This part closes a reducer's spur-gear bays, carries the motor pinion and takes the motor. Places (up, rear) are in mm from the motor's axis; depths run from the gasket to the motor's face at 26.

- Motor: NEMA 56C, pilot 114.3 x 3.2, four 3/8 in studs on a 149.2 circle at 45°; about 8 kg.
- Pinion: bearing 25 x 37 x 7 at depth 0 to 7; seal 25 x 40 x 7 at 12.5 to 19.5; its sleeve ends at 21.
- Gear bays to cover: 34 across at (0, 0) and (-16.4, 23.6), 31 across at (-42, 12).
- Worm end, 22 across, reaches 7.7 deep at (-42, 12).
- Idler pin, 10 across, 11.6 deep at (-16.4, 23.6): support it. Second pin, 6 across, 9.6 deep at (-22, -22).
- M6 threads at (20, ±22), (-44, -11), (-38, 34).
- Machine base 62 below the motor's axis.
- 6.2 N m; 300 a year.

Gear centres decide how this part is located. The idler pin must be held at both ends anyway, so its reamed 10 mm hole, together with the pinion's bearing seat, sets the mesh. Two tight pins would fight each other; the second hole is therefore 6.1 mm and only stops the bell from turning about the first.

It is milled from 6061-T6 plate in two holdings. Bearing seat and pin holes are cut together from the gasket side; motor pilot and seal seat from the other. Between bearing and seal a 34 mm bore leaves a shoulder for each.

A neck covers the gear bays. The 10 mm flange is a 122.5 mm circle with an ear at each stud, as a full round flange over the studs would go into the base. As drawn, flange and neck clear it by 0.75 and 0.5 mm. The ears are spot-faced to 8 mm for the nuts. M6 heads are sunk 13 mm, below the motor's face, and a 26 mm pocket 10 mm deep clears the worm's end.

CAD program (build123d, mm):

```python
"""Motor bell. Covers the spur gears and carries the pinion; z = 0 lies on the gasket. Its flange is a NEMA 56C input."""

import math
from build123d import *

AXIS_Z = 70  # the worm wheel's axis above the machine base
WORM_CENTRES = 50  # the worm lies under its wheel
MOTOR_Y, MOTOR_Z = -12, -8  # from the middle of the worm wheel: spur gears raise the motor until its flange clears the base
BASE_GAP = 0.5  # the bell comes no nearer to the machine base
LEAD_IN = 1.2  # where a seal, an O-ring or a bearing enters a bore
LEAD_IN_W = LEAD_IN * math.tan(math.radians(30))
REAM_STOCK = 0.2  # on a drilled hole's diameter
CLEAR = {4: 4.5, 6: 6.6, 8: 9, 12: 13.5}
COUNTERBORE = {6: 11, 8: 13.5}
QUILL_BEARING = (25, 37, 7)
QUILL_SEAL, QUILL_SEAL_SINK = (25, 40, 7), 2
CASE_SOLE = BASE_GAP - AXIS_Z  # flat underside of the neck, from the worm wheel's axis
WORM_CAP_SCREWS = [(sx * 12, sy * 20) for sx in (-1, 1) for sy in (-1, 1)]
GEAR_MODULE = 1.25
GEAR_TEETH = 22
IDLER_TEETH = 23
QUILL_CENTRES = 28.71
IDLER_CENTRES = GEAR_MODULE * (GEAR_TEETH + IDLER_TEETH) / 2
WORM_AT = Vector(-WORM_CENTRES - MOTOR_Z, -MOTOR_Y)
IDLER_SWING = math.degrees(math.acos((WORM_AT.length ** 2 + QUILL_CENTRES ** 2 - IDLER_CENTRES ** 2) / (2 * WORM_AT.length * QUILL_CENTRES)))
IDLER_AT = WORM_AT.normalized().rotate(Axis.Z, -IDLER_SWING) * QUILL_CENTRES
IDLER_PIN = (10, 36)
GEAR_ROOM_D = 34
GEAR_HUB_ROOM = (26, 10)
BELL_L, BELL_FLANGE_T, BELL_RECESS, BELL_SINK = 26, 10, 4.5, 13
BELL_EAR_T, BELL_SPOT_D, BELL_BOLT_HOLE = 8, 24, 10.5
BELL_NECK, BELL_CORNER = [(29, -30), (-38, -30), (CASE_SOLE - MOTOR_Z, -8), (CASE_SOLE - MOTOR_Z, 24), (-36, 46), (-4, 46), (29, 30)], 8
BELL_SCREWS = [(20, -22), (20, 22), (-44, -11), (-38, 34)]
BELL_DOWEL, BELL_DOWEL_AT, BELL_PIN_HOLE_L = (6, 20), (-22, -22), 12.5
BELL_DOWEL_HOLE = BELL_DOWEL[0] + 0.1  # the idler pin sets the gears' centres; the dowel only keeps the bell from turning about it
C_PILOT_D = 114.3
C_BOLT_R = 74.6
C_FACE_D = 122.5
C_EAR_R = 8.5
C_EAR_BLEND = 12
DOWN = (Align.CENTER, Align.CENTER, Align.MAX)
FLIP = Rot(180, 0, 0)


def circle_of(r, n, start=0):
    return [Rot(0, 0, start + 360 * k / n) * Pos(r, 0, 0) for k in range(n)]


def drill(places, d, depth):
    """Holes that go down each place's z."""
    with Locations(*places):
        Cylinder(d / 2, depth, align=DOWN, mode=Mode.SUBTRACT)


def ream(places, d, depth):
    """Blind holes for dowels, drilled a little deeper."""
    drill(places, d, depth)
    drill(places, d - REAM_STOCK, depth + 1)


def counterbore(places, d, sink, depth):
    drill(places, CLEAR[d], depth)
    drill(places, COUNTERBORE[d], sink)


def lead_in(places, d):
    with Locations(*places):
        Cone(d / 2, d / 2 + LEAD_IN_W, LEAD_IN, align=DOWN, mode=Mode.SUBTRACT)


def on(face, places):
    return [face * place for place in places]


WORM_CAP_PLACES, BELL_PLACES = ([Pos(place) for place in screws] for screws in (WORM_CAP_SCREWS, BELL_SCREWS))
C_CIRCLE = circle_of(C_BOLT_R, 4, 45)


def c_flange():
    """The outline of the flanges of motor and bell."""
    with BuildSketch() as flange:
        Circle(C_FACE_D / 2)
        for turn in (-45, 45):
            SlotCenterToCenter(2 * C_BOLT_R, 2 * C_EAR_R, rotation=turn)
        fillet([v for v in flange.vertices() if abs(math.hypot(v.X, v.Y) - C_FACE_D / 2) < 0.01 and abs(v.Y) > 1], C_EAR_BLEND)
    return flange.sketch


def bell_neck():
    with BuildSketch() as neck:
        Polygon(*BELL_NECK[::-1], align=None)
        fillet(neck.vertices(), BELL_CORNER)
    return neck.sketch


def bell_flange():
    with BuildSketch() as flange:
        add(c_flange())
        add(bell_neck())
        known = [Vector(v) for v in c_flange().vertices() + bell_neck().vertices()]
        fillet([v for v in flange.vertices() if Vector(v) not in known], BELL_CORNER)
    return flange.sketch


face = Pos(0, 0, BELL_L)
with BuildPart() as bell:
    extrude(bell_neck(), amount=BELL_L)
    extrude(face * bell_flange(), amount=-BELL_FLANGE_T)
    for d, depth in ((C_PILOT_D, BELL_RECESS), (QUILL_SEAL[1], BELL_RECESS + QUILL_SEAL_SINK + QUILL_SEAL[2]), (GEAR_ROOM_D, BELL_L)):
        drill([face], d, depth)
    drill([FLIP], QUILL_BEARING[1], QUILL_BEARING[2])
    for place, d in ((face, C_PILOT_D), (face * Pos(0, 0, -BELL_RECESS), QUILL_SEAL[1]), (FLIP, QUILL_BEARING[1])):
        lead_in([place], d)
    drill([Pos(WORM_AT) * FLIP], *GEAR_HUB_ROOM)
    ream([Pos(IDLER_AT) * FLIP], IDLER_PIN[0], BELL_PIN_HOLE_L)
    ream([Pos(BELL_DOWEL_AT) * FLIP], BELL_DOWEL_HOLE, BELL_PIN_HOLE_L)
    counterbore(on(face, BELL_PLACES), 6, BELL_SINK, BELL_L)
    drill(on(face, C_CIRCLE), BELL_BOLT_HOLE, BELL_FLANGE_T)
    drill(on(face * Pos(0, 0, -BELL_EAR_T), C_CIRCLE), BELL_SPOT_D, BELL_FLANGE_T - BELL_EAR_T)

result = bell.part
```
